- The side wall of a mower frame has a top flange that reaches 28 mm inward from its outer face. Alone, this open rail twists too easily. Design the piece that stiffens it.
- Datum: z from the rail's lower edge, x rearward from the inner face of the wall's front flange.
- The top flange's underside is at z 84. The wall is 3 mm thick.
- Two pivot bosses of 24 mm cross the rail at x 101 and 405, z 52, and need support away from the wall.
- Along the right rail, two 5 mm leads run in push-in clips, which need 6.5 mm holes. One part must serve both sides.
- A drive motor begins at x 550.
- Load: 196 N m of twist from the track.
- Rain and wash water must not stay in the rail.
- 600 a year.

A closed section resists twist far better than an open one of the same metal. An L of 3 mm S235, with an 84 mm web and a 25 mm floor, closes the rail to a box of about 84 × 25 mm on its middle line. Its torsion constant is about 243,000 mm⁴; the same strips left open give about 2,000. At 196 N m the shear stress is 196,000 / (2 × 2,100 × 3) = 16 MPa.

The piece is laser-cut with one bend, then welded in and powder-coated with the frame. It is 505 mm long. It starts 0.5 mm behind the front flange, where the weld takes up the bend's scatter, and ends about 45 mm ahead of the motor.

Two 24.3 mm holes take the bosses, which are welded there. Three 6.5 mm holes hold the lead clips. The floor's cut corners clear the wall's bend at the front and let water out.

CAD program (CadQuery, mm):

```python
"""Rail liner."""

import cadquery as cq

WELD_GAP = 0.5  # where a seam takes up a bend's scatter
WALL_T = 3
NOSE_X = -372
RAIL_Z = 333
RAIL_W = 28
CHANNEL_Z = 246
LINER_FRONT = NOSE_X + WALL_T + WELD_GAP  # the liner closes the rail to a box, against the track's twist
PIVOT_X, PIVOT_Z = (-268, 36), 298
BUSH_FLANGE_D = 24
CLIP_HOLE = 6.5
CLIP_Z = 266
LINER_CLIPS = (-190, 0, 190)
LINER_X = sum(PIVOT_X) / 2


def make_rail_liner():
    """Its origin lies midway between the pivots, whose bosses it carries, at the brief's x 253; the wall lies toward +y, and the front end is welded to the wall's front flange"""
    half, height, floor, bend = LINER_X - LINER_FRONT, RAIL_Z - WALL_T - CHANNEL_Z, RAIL_W - WALL_T, 2 * WALL_T
    liner = (
        cq.Workplane("YZ")
        .moveTo(0, height)
        .lineTo(0, bend)
        .tangentArcPoint((bend, 0), relative=False)
        .lineTo(floor, 0)
        .lineTo(floor, WALL_T)
        .lineTo(bend, WALL_T)
        .tangentArcPoint((WALL_T, bend), relative=False)
        .lineTo(WALL_T, height)
        .close()
        .extrude(half, both=True)
    )
    # The floor's cut corners clear the wall's bend and drain the rail
    liner = liner.edges("|Z and >Y").chamfer(bend)
    holes = (
        cq.Workplane("XZ")
        .pushPoints([(x - LINER_X, PIVOT_Z - CHANNEL_Z) for x in PIVOT_X])
        .circle((BUSH_FLANGE_D + 0.3) / 2)
        .extrude(-WALL_T)
        .pushPoints([(x, CLIP_Z - CHANNEL_Z) for x in LINER_CLIPS])
        .circle(CLIP_HOLE / 2)
        .extrude(-WALL_T)
    )
    return liner.cut(holes)


result = make_rail_liner()
```
